This is the calf's half of a knee hinge beside a patient's leg, and the same hinge sits on both sides. Sizes run from the knee axis and the joint's mid-plane. The thigh's half faces it across a 1.2 mm gap and carries two Ø6 pins on a 20 mm radius, opposite each other, which reach 3.9 mm past the mid-plane. They must stop the hinge at 6° past straight and 122° of flexion, and halfway they lie on the calf's line. The Ø8 axle ends 14 mm from the mid-plane with an M5 thread, and has a flat, facing away from the calf, centred at 9 mm. A Ø11.7 rod, its axis 11 mm outboard, starts 7 mm from the knee axis and has a 4 mm cross hole at 12 mm. The rod pushes with 790 N, and the stops see 45 N m. Annual quantity: 400.

Half a ball of 26 mm radius, flattened outside at 23.5 mm, gives the patient no edge to catch on. It is milled from 6061, the dome in terraces and then with a ball mill.

The stops are two arc grooves, 6.4 mm wide, each centred on the calf's line. Because they are symmetrical, one piece serves both sides of the leg. At 45 N m each pin presses with 45 / 0.04 = 1,125 N on 2.7 mm of groove wall, past the pin's chamfer, which is 69 MPa.

One of the grooves passes under the rod, so their depth is tight: 3.6 mm leaves the pins 0.3 mm of clearance and only 0.9 mm of metal to the rod's bore. The steel rod backs that skin.

The rod sits 28 mm deep in a Ø16 neck that blends into the ball with a 3 mm radius. The axle is drawn into its seat by a countersunk M5 screw from outside, and an M4 thread from behind takes a set screw that bears on the flat and keeps the axle from turning.

The part in CadQuery (millimetres):

```python
"""Calf knee half."""

import math
import cadquery as cq

KNEE_STOP, KNEE_BENT = 6, 122  # metal stops, past straight and in flexion, whatever the leg's length
KNEE_Y = 117
CALF_Y = 128
PIN_D = 8
BUSH_FLANGE_T = 1
END_PLAY = 0.2
ROD_SEAT_D = 11.8
ROD_FROM, CROSS_PIN_D, ROD_PIN_X = 7, 4, 12
KNEE_R, KNEE_FLAT, KNEE_SPLIT, KNEE_BLEND = 26, 23.5, (BUSH_FLANGE_T + END_PLAY) / 2, 3
CALF_SOCKET_D = 16
CALF_SOCKET_END = 35
AXLE_SEAT = 14
SET_SCREW_Z = 9
STOP_R = 20
STOP_D = 6
STOP_PLAY = 0.2
STOP_FLOOR = 4.2
STOP_SWING = (KNEE_STOP + KNEE_BENT) / 2
CLEAR = {2.5: 2.9, 3: 3.4, 4: 4.5, 5: 5.5, 6: 6.6}
LEAD_IN = 0.4


def tan(degrees):
    return math.tan(math.radians(degrees))


def polar(r, degrees):
    return r * math.cos(math.radians(degrees)), r * math.sin(math.radians(degrees))


def drill_point(d):
    return d / 2 / tan(59)


def drilled(d, depth):
    """A drill's shape, pointing up from the workplane's origin."""
    return (
        cq.Workplane("XZ", origin=(ROD_PIN_X, 0, KNEE_SPLIT))
        .polyline([(0, 0), (d / 2, 0), (d / 2, depth), (0, depth + drill_point(d))])
        .close()
        .revolve(360, (0, 0), (0, 1))
    )


def knee_half(socket_d, socket_z, socket_end):
    """Half a ball on the knee axis, z, with a socket along x."""
    r = socket_d / 2
    socket = (
        cq.Workplane("YZ")
        .moveTo(-r, -KNEE_BLEND)
        .lineTo(r, -KNEE_BLEND)
        .lineTo(r, socket_z)
        .threePointArc((0, socket_z + r), (-r, socket_z))
        .close()
        .extrude(socket_end)
    )
    slab = cq.Workplane("XY", origin=(0, 0, KNEE_SPLIT)).circle(2 * KNEE_R).extrude(KNEE_FLAT - KNEE_SPLIT)

    def crease(edge):
        middle = edge.positionAt(0.5)
        return (
            abs(middle.Length - KNEE_R) < 0.01
            and KNEE_SPLIT + 0.1 < middle.z < KNEE_FLAT - 0.1
            and middle.x > 0
        )

    return (
        cq.Workplane("XY")
        .sphere(KNEE_R)
        .rotate((0, 0, 0), (0, 0, 1), 180)
        .union(socket)
        .intersect(slab)
        .edges()
        .filter(crease)
        .fillet(KNEE_BLEND)
    )


def stop_grooves():
    """Each ends where its dowel stands with the knee on the stop."""
    half = STOP_SWING - math.degrees(STOP_PLAY / STOP_R)
    inner = STOP_R - STOP_D / 2 - STOP_PLAY
    outer = STOP_R + STOP_D / 2 + STOP_PLAY
    groove = (
        cq.Workplane("XY")
        .moveTo(*polar(outer, -half))
        .threePointArc((outer, 0), polar(outer, half))
        .tangentArcPoint(polar(inner, half), relative=False)
        .threePointArc((inner, 0), polar(inner, -half))
        .tangentArcPoint(polar(outer, -half), relative=False)
        .close()
        .extrude(STOP_FLOOR)
    )
    return groove.union(groove.rotate((0, 0, 0), (0, 0, 1), 180))


def calf_half_blank():
    socket_z = CALF_Y - KNEE_Y
    return (
        knee_half(CALF_SOCKET_D, socket_z, CALF_SOCKET_END)
        .copyWorkplane(cq.Workplane("YZ", origin=(CALF_SOCKET_END, 0, socket_z)))
        .cskHole(ROD_SEAT_D, ROD_SEAT_D + 2 * LEAD_IN, 90, CALF_SOCKET_END - ROD_FROM)
        .copyWorkplane(cq.Workplane("XY", origin=(0, 0, KNEE_FLAT)))
        .cskHole(CLEAR[5], 2 * 1.12 * 5, 90, KNEE_FLAT)
        .copyWorkplane(cq.Workplane("YX", origin=(0, 0, KNEE_SPLIT)))
        .cskHole(PIN_D, PIN_D + 2 * LEAD_IN, 90, AXLE_SEAT - KNEE_SPLIT)
        .cut(drilled(CROSS_PIN_D, 20))
        .copyWorkplane(cq.Workplane("ZY", origin=(-KNEE_R, 0, SET_SCREW_Z)))
        .hole(4, KNEE_R)
    )


result = calf_half_blank().cut(stop_grooves())
```
